- Holds a vibrating mesh disc in a spray nozzle and keeps the water on one side of it.
- Disc: 13.8 mm across, 0.6 mm thick at its rim, vibrating at 160 kHz. Its middle must stay free.
- Below: a flat ABS floor with a 9 mm window, in a pocket 15.3 mm wide with inside corners of R0.7. The floor slopes by 34° between upright walls. Seen from above, these stand 7.7 mm downhill and 6.7 mm uphill of the point where the tube's axis meets the floor. A groove for the disc's leads, 1.7 mm wide and 0.8 mm deep, runs in the floor from the window to a corner, under the ring.
- Above: a rigid tube end, 10.6 mm inside and 13.6 mm outside, concentric with the window. Its end is parallel to the floor and stops 2.0 mm above it.
- Water stands inside the tube at under 2 kPa; outside it the nozzle must stay dry for the disc's leads.
- Fitted by hand, two in each robot: 60,000 a year.

The mesh has to be sealed without being clamped hard, or it would stop vibrating. A soft silicone ring does both. It wraps the disc's rim in a groove 0.6 mm high and 13.8 mm across, with a lip of 0.9 mm above and below.

Free, the ring is 2.4 mm high, and the tube stops at 2.0. The two lips share that 0.4 mm, so they are squeezed by 0.4 / 1.8 = 22 %, ample for under 2 kPa. The lower lip bridges the leads' groove; the upper one, between tube and disc, holds the water. The 10.4 mm bore leaves the middle free and is slightly smaller than the tube's, so the tube's end lies fully on silicone while the ring is centred.

Outside, the ring measures 15.2 mm and drops into the 15.3 mm pocket, which centres it from side to side. Along the slope it can sit 0.4 mm low or 0.8 mm high. Even then 6.8 - 5.2 - 0.8 = 0.8 mm of the tube's 1.5 mm wall bears on it at the narrowest place, which still seals. Its outer edges are rounded R0.7 to match the pocket's corners.

It is pressed and cured in a two-plate mould and stretched off the core over its own groove, just as it is later stretched over the disc.

The model, in CadQuery:

```python
"""Atomiser seat."""

import cadquery as cq

NOZZLE_WALL = 1.4
NOZZLE_CORNER_R = NOZZLE_WALL / 2  # of the pocket's inside corners; the ring's outer edges are rounded to suit
ATOMISER_D, ATOMISER_T = 13.8, 0.6
SEAT_D = 15.2
SEAT_BORE = 10.4
SEAT_LIP = 0.9
SEAT_H = 2 * SEAT_LIP + ATOMISER_T

bore, rim, outside = SEAT_BORE / 2, ATOMISER_D / 2, SEAT_D / 2
seat = (
    cq.Workplane("XZ")
    .polyline([(bore, 0), (outside, 0), (outside, SEAT_H), (bore, SEAT_H), (bore, SEAT_H - SEAT_LIP), (rim, SEAT_H - SEAT_LIP), (rim, SEAT_LIP), (bore, SEAT_LIP)])
    .close()
    .revolve(360, (0, 0, 0), (0, 1, 0))
    .edges(cq.selectors.RadiusNthSelector(-1))
    .fillet(NOZZLE_CORNER_R)
)

result = seat
```
